Design the end cap of an outrunner's rotor. It joins the shaft, the steel magnet ring and the propeller. Heights run from the motor's mounting face toward the propeller.

1. Magnet ring: bore 31 mm, outside 34 mm, its end at height 16.5; pressed and bonded on.
2. Fourteen magnets inside it, each 19 degrees wide, end at height 14. The cap must space them evenly.
3. Shaft: 5.03 mm seat for a press fit, with a 7 mm collar that stops at height 16.8.
4. Inside stand the stator, 28 mm across, up to height 14, and its coils, within 13 mm radius, up to height 15.9.
5. Propeller: 13 mm hub, seated at height 20.5 and clamped by an M5 nut. A moulding gate mark stands proud 3.5 mm from its axis.
6. Peak torque 0.26 N m, up to 22,000 rpm, often wet. The coils need air.
7. 1,200 a year.

Runout matters most at 22,000 rpm, so the 31.03 mm spigot and the 5 mm bore are turned in one chucking, in 6061 to keep the rotor light. The floor at height 16.8 clears the coils by 0.9 mm and meets the shaft's collar.

Fourteen teeth, 1.6 mm wide and 1.5 mm long, extend from the spigot between the magnets' ends. The gap there is about 1.7 mm, so the teeth set the spacing while the glue cures.

Six windows between radii 7.7 and 14 mm let air in and water out. The 3 mm spokes each carry only 260 / 14 / 6 = 3 N at peak torque.

The propeller must not slip on a smooth wet face. Twelve radial grooves, 0.3 mm deep, let its plastic hub bed in. A relief 9 mm across and 0.7 mm deep clears the gate mark, so the hub sits flat.

The part in CadQuery (millimetres):

```python
"""Bell cap."""

import math
import cadquery as cq

PRESS = 0.03
STATOR_Z = 7
LAMINATION_T, LAMINATIONS = 0.35, 20  # the thinnest stock sheet, for 2.6 kHz at full speed
STATOR_H = LAMINATIONS * LAMINATION_T
BELL_D, RING_BORE, RING_Z, RING_H = 34, 31, 6, 10.5  # the ring's wall carries the magnets' flux under its knee
MAGNETS = 14
MAGNET_ARC = 19
CAP_Z = STATOR_Z + STATOR_H
COMB_W, COMB_H, COMB_ANGLE = 1.6, 1.5, (MAGNET_ARC + 360 / MAGNETS) / 2  # teeth on the cap's spigot space the magnets
CAP_BORE, CAP_FLOOR, CAP_RIM, SEAT_D, SEAT_Z = 28.6, 16.8, 18.6, 13, 20.5
SPOKES, SPOKE_W, WINDOW_RADII = 6, 3, (7.5, 14)
SERRATIONS, SERRATION_W, SERRATION_DEPTH, SERRATION_RADII = 12, 1, 0.3, (3.8, 7.6)  # the propeller's hub beds into them
RELIEF_D = 9
RELIEF_DEPTH = 0.7
STUD_D = 5


def bell_cap_profile():
    spigot, outer, shoulder, lead = (RING_BORE + PRESS) / 2, BELL_D / 2, RING_Z + RING_H, 0.3
    outside = [(spigot - lead, CAP_Z - COMB_H), (spigot - lead, CAP_Z), (spigot, CAP_Z + lead), (spigot, shoulder), (outer, shoulder), (outer, CAP_RIM - 0.6), (outer - 0.6, CAP_RIM), (SEAT_D / 2 + 0.7, SEAT_Z - 0.7), (SEAT_D / 2, SEAT_Z)]
    inside = [(STUD_D / 2, SEAT_Z), (STUD_D / 2, CAP_FLOOR), (CAP_BORE / 2, CAP_FLOOR), (CAP_BORE / 2, CAP_Z - COMB_H)]
    return outside, inside


def bell_window():
    half = math.radians(180 / SPOKES)
    edge = lambda along, side: (along * math.cos(half) + SPOKE_W / 2 * math.sin(half), side * (along * math.sin(half) - SPOKE_W / 2 * math.cos(half)))
    near, far = WINDOW_RADII
    reach = math.sqrt(far**2 - (SPOKE_W / 2) ** 2)  # where the spoke's side meets the outer radius
    return (
        cq.Workplane("XY")
        .moveTo(*edge(near + 0.5, -1))
        .lineTo(*edge(reach, -1))
        .threePointArc((far, 0), edge(reach, 1))
        .lineTo(*edge(near + 0.5, 1))
        .close()
        .extrude(SEAT_Z)
        .edges("|Z")
        .fillet(1.6)
    )


outside, inside = bell_cap_profile()
window = bell_window()
cap = cq.Workplane("XZ").polyline(outside + inside).close().revolve(360, (0, 0), (0, 1))

for i in range(SPOKES):
    cap = cap.cut(window.rotate((0, 0, 0), (0, 0, 1), i * 360 / SPOKES))

serrations = (
    cq.Workplane("XY", origin=(0, 0, SEAT_Z))
    .polarArray(sum(SERRATION_RADII) / 2, 0, 360, SERRATIONS)
    .slot2D(SERRATION_RADII[1] - SERRATION_RADII[0] + SERRATION_W, SERRATION_W)
    .extrude(-SERRATION_DEPTH)
)
relief = cq.Workplane("XY", origin=(0, 0, SEAT_Z)).circle(RELIEF_D / 2).extrude(-RELIEF_DEPTH)
cap = cap.cut(serrations).cut(relief)

teeth = (
    cq.Workplane("XY", origin=(0, 0, CAP_Z))
    .polarArray(CAP_BORE / 2, COMB_ANGLE, 360, MAGNETS)
    .rect(BELL_D - CAP_BORE, COMB_W)
    .extrude(-COMB_H)
)
gaps = cq.Workplane("XY", origin=(0, 0, CAP_Z)).circle(RING_BORE / 2).extrude(-COMB_H).cut(teeth)
cap = cap.cut(gaps)

result = cap
```
